Inside a 138.8 mm bore, an aircraft's electronics need a deck that slides in complete. Measure forward from the rear foot's screws and sideways from the middle, left positive. Two feet carry the deck with its underside 34 mm below the tube's axis; their screws are at 0 and 212 mm, 47 mm to each side. A circuit board of 104 × 80 mm stands on four posts at 103 and 197 mm, 45 mm right and 25 mm left, and needs air from below. A mast has two screws at 17 mm, 9.5 mm to each side. The autopilot's foam pad covers 32 to 96 mm and is 100 mm wide, and a 34 × 18 mm switch box sits at 11 mm, 32 mm left. The load is under 0.3 kg at 4 g, and 40 decks are made a year.

Everything mounts on one level, so a flat plate does the job. I laser-cut it from 4 mm birch plywood, which puts the outline, window and all holes in one cut. The wood is sealed except where the pad and switch box are glued.

The bore is 121 mm wide at the deck's underside. A width of 104 mm leaves over 8 mm on each side for leads and still holds the foot screws. At 228 mm long, the plate ends 8 mm beyond the foot screws at both ends.

Under the board a 78 × 58 mm window lets air through. Beside it 46 mm of width remains: 12 N in mid-span gives 636 N·mm on 123 mm³, about 5 MPa, which plywood bears easily. All ten holes are 3.4 mm, clear for the 3 mm screws.

CAD program (CadQuery, mm):

```python
"""Main tray: x forward, with the rear foot's screws at x = 328; y to the left from the middle; z up from the underside."""

import cadquery as cq

TRAY_T = 4
TRAY_W = 104
MAIN_TRAY = (320, 548)
FOOT_XS = (328, 540)
FOOT_SCREW_Y = 47
BOARD_X = 478
BOARD_Y = -10
BOARD_L = 104
BOARD_W = 80
BOARD_HOLES = [(x, y) for x in (-47, 47) for y in (-35, 35)]
MAST_X = 345
MAST_SCREWS = (-9.5, 9.5)
STANDOFFS = [(BOARD_X + x, BOARD_Y + y) for x, y in BOARD_HOLES]

plate = (
    cq.Workplane("XY", origin=(sum(MAIN_TRAY) / 2, 0, 0))
    .rect(MAIN_TRAY[1] - MAIN_TRAY[0], TRAY_W)
    .extrude(TRAY_T)
    .edges("|Z")
    .fillet(4)
)

# air under the board
window = (
    cq.Workplane("XY", origin=(BOARD_X, BOARD_Y, 0))
    .rect(BOARD_L - 26, BOARD_W - 22)
    .extrude(TRAY_T)
    .edges("|Z")
    .fillet(10)
)

screws = (
    cq.Workplane("XY")
    .pushPoints(
        STANDOFFS
        + [(MAST_X, y) for y in MAST_SCREWS]
        + [(x, side * FOOT_SCREW_Y) for x in FOOT_XS for side in (-1, 1)]
    )
    .circle(1.7)
    .extrude(TRAY_T)
)

result = plate.cut(window).cut(screws)
```
